We need the shaft of a drone's propeller motor, about 3,000 a year. Heights are from the underside of the lower bearing. Two bearings of 8 mm bore, with a spacer between their inner rings, reach from 0 to 21.5 mm. Above them the aluminium rotor has an 8.00 mm bore up to its top face at 28.5 mm, and must be fixed to the shaft without play. On that face lies the propeller hub, 3 mm thick, which the shaft has to centre in a bore of 11.05 mm. From below, an M4 x 8 screw with a 1.5 mm washer, 11 mm across, tightened to 2 N m, must clamp both inner rings against the rotor. It runs at 6,000 rpm with 98 N of upward pull, out in rain and spray.

One screw has to clamp the whole stack, so the shaft works as a bolt: a head on top, a thread below. Stainless steel 303 turns cleanly from bar and stands the rain; it is passivated afterwards.

The head is 11 mm across and 2 mm high. It bears on the rotor's top face and centres the hub, staying below the hub's upper side. Under it the shaft is 8.03 mm, a press fit in the rotor, then 7.99 mm so that the bearings slide on.

The lower end stops 0.3 mm inside the bearing. If it came flush or longer, the washer would seat on the shaft and leave the rings loose.

The M4 thread is 9 mm deep, and the screw uses 6.2 mm of it. At 2 N m it pulls 2 / (0.2 x 0.004) = 2.5 kN. Round the thread 38 mm² of steel remain, so the stress is about 66 MPa; the propeller's 98 N hardly adds to it.

The part in FreeCAD (millimetres):

```python
"""Shaft, head up; the underside of the lower bearing is at z = 14.5."""

import FreeCAD as App
import Part
from FreeCAD import Vector

M4_CORE = 3.3
BELL_TOP = 43
BASE_TOP = 36
SHAFT_D = 8
BEARING_Z = (14.5, 30)
SHAFT_HEAD, SHAFT_TOP, SHAFT_TAP, PRESS = 11, 45, 9, 0.03
SHAFT_FOOT = BEARING_Z[0] + 0.3  # short of the lower bearing's underside, so that the washer clamps the inner rings


def half_section(points):
    """The outline that a turned piece is revolved from."""
    outline = [Vector(r, 0, z) for r, z in points]
    return Part.Face(Part.makePolygon(outline + outline[:1]))


JOURNAL_R, PRESS_R = SHAFT_D / 2 - 0.005, (SHAFT_D + PRESS) / 2
SHAFT_OUTSIDE = [(JOURNAL_R - 0.3, SHAFT_FOOT), (JOURNAL_R, SHAFT_FOOT + 0.3), (JOURNAL_R, BASE_TOP), (PRESS_R, BASE_TOP + 0.5), (PRESS_R, BELL_TOP),
                 (SHAFT_HEAD / 2, BELL_TOP), (SHAFT_HEAD / 2, SHAFT_TOP - 0.4), (SHAFT_HEAD / 2 - 0.4, SHAFT_TOP)]

shaft = half_section([(0, SHAFT_FOOT), *SHAFT_OUTSIDE, (0, SHAFT_TOP)]).revolve(Vector(0, 0, 0), Vector(0, 0, 1), 360)
foot = Vector(0, 0, SHAFT_FOOT)
shaft = shaft.cut(Part.makeCylinder(4 / 2, SHAFT_TAP, foot))
shaft = shaft.cut(Part.makeCylinder(M4_CORE / 2, SHAFT_TAP + 3, foot))

result = shaft
Part.show(result)
```
